We need a plate for each side of a manipulator's head, 120 a year. It lets a fitter shift the upper link pin sideways to set the arm's elbow plumb.

Take the lower pin's axis as datum. That 35 mm pin is fixed in the head, and the plate swings about it. The upper pin, also 35 mm, sits 165 mm above and is carried only by the two plates; it must move 2.5 mm each way. A 55 mm washer bears on the outside round each pin.

M12 jack screws press on the plate from left and right, 185 mm above the datum and 12.7 mm out from the head's flat face. They can reach in to 37 mm from the line of the pins. Their lugs leave 110 mm between them.

The upper pin pulls each plate with 9 kN, within 30° of level, and about twice that in an emergency stop. Indoor use, some oil mist.

The plate is a simple flat lever, so I cut it by laser from 19.05 mm S235 and bore both 35 mm holes in one set-up, which fixes their 165 mm spacing and keeps them parallel.

The thickness comes from the jack screws. Their 12 mm ends, centred 12.7 mm from the head, cover 6.7 to 18.7 mm and so land wholly on the plate's edge. The pull runs across the plate, which bends between the lower pin and a jack screw. In an emergency stop, 18 kN on 35 × 19.05 mm is 27 MPa in the upper hole. The screw takes 18 × 165 / 185 = 16 kN, which 20 mm above the pin bends the section through that hole to 17 MPa. The tightest spot is under the screw: its chamfered end has a flat of about 10 mm, so it presses on the edge with some 204 MPa. S235 this thick yields at 225 MPa, so the edge holds, but with little to spare.

The plate is 80 mm wide. Shifted 2.5 mm at the pin, its edge moves 2.8 mm at the screws, to 37.2 mm from the centre line, still within their reach. It leaves 15 mm to each lug.

The top end stands 45 mm above the upper hole, 25 mm past the screws' axis, so they stay clear of the 10 mm corner radii. The lower end runs 55 mm past its hole. A 0.8 mm lead-in on one face of each hole helps the pins in.

CAD program (CadQuery, mm):

```python
"""Levelling plate. Swings about the lower pin and carries the upper one, to set the elbow plumb."""

import cadquery as cq

T19 = 19.05
BORE_EDGE = 0.8  # lead-in of the pin holes
LINK_GAP = 165
PIN_D = 35
LEVEL_W, LEVEL_BELOW, LEVEL_ABOVE = 80, 55, 45

plate = (
    cq.Workplane("XY")
    .center(0, (LINK_GAP + LEVEL_ABOVE - LEVEL_BELOW) / 2)
    .rect(LEVEL_W, LINK_GAP + LEVEL_ABOVE + LEVEL_BELOW)
    .extrude(T19)
    .edges("|Z")
    .fillet(10)
    .faces(">Z")
    .workplane(origin=(0, 0, T19))
    .pushPoints([(0, 0), (0, LINK_GAP)])
    .cskHole(PIN_D, PIN_D + 2 * BORE_EDGE, 90)
)

result = plate
```
